A floor-standing welding positioner rests on two rails, tubes 60 mm wide with 10 mm corner radii. Three feet lie under each rail, with their middles 606 and 692 mm apart. We need 900 feet a year.

Each foot takes an M12 floor anchor and an M20 x 20 levelling set screw. Both are worked from above, beside the rail, with the machine standing. Outboard you have up to 190 mm from the rail's middle. Inboard, stay within the rail's side, and let no end foot pass the rail's end.

The worst case is 1,000 kg tilted forward, 828 mm ahead of the middle feet and 305 mm off to one side. One front foot then carries about 1,000 x 828/692 x 0.77 = 920 kg, or 9 kN, through its levelling screw. The floor is dry but gritty with grinding dust.

The screw pushes up beside the rail, so the foot works as a short bracket. I cut it by laser from 15 mm S355 plate, 92 x 115 mm, to be welded under the rail.

It spans the rail's full 60 mm and stands out 55 mm on the outer side only. Both holes lie 32 mm from the rail's side, which leaves room for a socket on the anchor's nut.

The screw acts 42 mm from the flat of the rail's underside: 9 kN x 42 mm = 378 N m. Over 92 x 15² / 6 = 3,450 mm³ that is 110 MPa, well within S355.

The thickness also gives the M20 thread 15 mm. A 20 mm screw can therefore lift the machine 5 mm with the whole thread still engaged. The anchor hole is 14 mm, and 25 mm of steel remains between the two holes.

The part in build123d (millimetres):

```python
"""Foot. Lies under the rail, whose middle is at y = 0; an anchor hole and an M20 levelling thread."""

from build123d import *

TUBE_W = 60
FOOT_L, FOOT_W, FOOT_T = 92, 115, 15
FOOT_HOLE_PITCH = 42
FOOT_HOLE_OUT = 62
ANCHOR_D = 14
LEVELLER_D = 20
UNDER = (Align.CENTER, Align.CENTER, Align.MAX)


def block(xs, ys, zs, mode=Mode.ADD):
    with Locations((min(xs), min(ys), min(zs))):
        Box(*(abs(b - a) for a, b in (xs, ys, zs)), align=Align.MIN, mode=mode)


def drill(face, places, d, depth):
    """Holes into a face."""
    with Locations(*[Location(face) * Pos(*place) for place in places]):
        Cylinder(d / 2, depth, align=UNDER, mode=Mode.SUBTRACT)


with BuildPart() as foot:
    block((-FOOT_L / 2, FOOT_L / 2), (TUBE_W / 2 - FOOT_W, TUBE_W / 2), (0, FOOT_T))
    fillet(foot.edges().filter_by(Axis.Z), 2)
    drill(Plane.XY.offset(FOOT_T), [(-FOOT_HOLE_PITCH / 2, -FOOT_HOLE_OUT)], ANCHOR_D, FOOT_T)
    drill(Plane.XY.offset(FOOT_T), [(FOOT_HOLE_PITCH / 2, -FOOT_HOLE_OUT)], LEVELLER_D, FOOT_T)

result = foot.part
```
